At the tip of a robot's flipper, a belt wheel runs on a fixed axle that slides outwards to tighten the belt and is then clamped. From the wheel's middle, its two 6001 bearings (12 mm bore) lie at 12 to 20 mm on each side, followed by 4.5 mm spacer rings and by 4 mm plates whose inner faces are 24.5 mm out. The plates have 12.2 mm slots, and in each an M4 screw pushes on the axle from the pivot side. The tip can see 315 N, among grit and knocks; M6 screws with washers do the clamping from outside, and 40 axles are required yearly.

The axle must slide in open slots after months in grit, so I turn it from bright stainless 303 bar, which needs no coating that the slots could scrape off.

Its middle is Ø16 and 24 mm long. The two shoulders set the bearings 12 mm from the wheel's middle. Beyond them the journals are Ø11.99, a sliding fit for the bearings and free in the slots.

The whole length is 56 mm, while the plates measure 57 mm over their outer faces. Each end therefore lies 0.5 mm below its plate, and the M6 screw grips plate, spacer ring and bearing instead of bottoming on the axle.

Both ends are tapped 15 mm deep, with solid metal left in the middle. Each bearing takes about 158 N, 10.5 mm from the middle of its plate: 1.7 Nm. On a Ø12 journal with a 6 mm hole this is 10 MPa.

The part in OpenSCAD (millimetres):

```openscad
// Tip axle. It stands on one end at z = 0; the wheel's middle is at z = 28.

$fn = 96;
eps = 0.01;

THREAD = 6;
THREAD_PITCH = 1;
THREAD_DEPTH = 15;
LEAD_IN = 0.4;
SLIP = 0.01;  // off a journal

JOURNAL_D = 12 - SLIP;
JOURNAL_LENGTH = 16;
MIDDLE_D = 16;
MIDDLE_LENGTH = 24;
LENGTH = 2 * JOURNAL_LENGTH + MIDDLE_LENGTH;


// A blind hole down from z = 0.
module drill(d, depth) {
    translate([0, 0, -depth])
        cylinder(d = d, h = depth + eps);
}


// A blind thread, with its core hole three pitches deeper.
module tap(d, pitch, depth) {
    drill(d, depth);
    drill(d - pitch, depth + 3 * pitch);
}


// A half section about the z axis, with a lead-in on each standing edge.
module section() {
    r = JOURNAL_D / 2;
    R = MIDDLE_D / 2;
    z1 = JOURNAL_LENGTH;
    z2 = JOURNAL_LENGTH + MIDDLE_LENGTH;
    polygon([
        [0, 0],
        [r - LEAD_IN, 0],
        [r, LEAD_IN],
        [r, z1],
        [R - LEAD_IN, z1],
        [R, z1 + LEAD_IN],
        [R, z2 - LEAD_IN],
        [R - LEAD_IN, z2],
        [r, z2],
        [r, LENGTH - LEAD_IN],
        [r - LEAD_IN, LENGTH],
        [0, LENGTH]
    ]);
}


module tip_axle() {
    difference() {
        rotate_extrude() section();
        translate([0, 0, LENGTH])
            tap(THREAD, THREAD_PITCH, THREAD_DEPTH);
        rotate([180, 0, 0])
            tap(THREAD, THREAD_PITCH, THREAD_DEPTH);
    }
}


tip_axle();
```
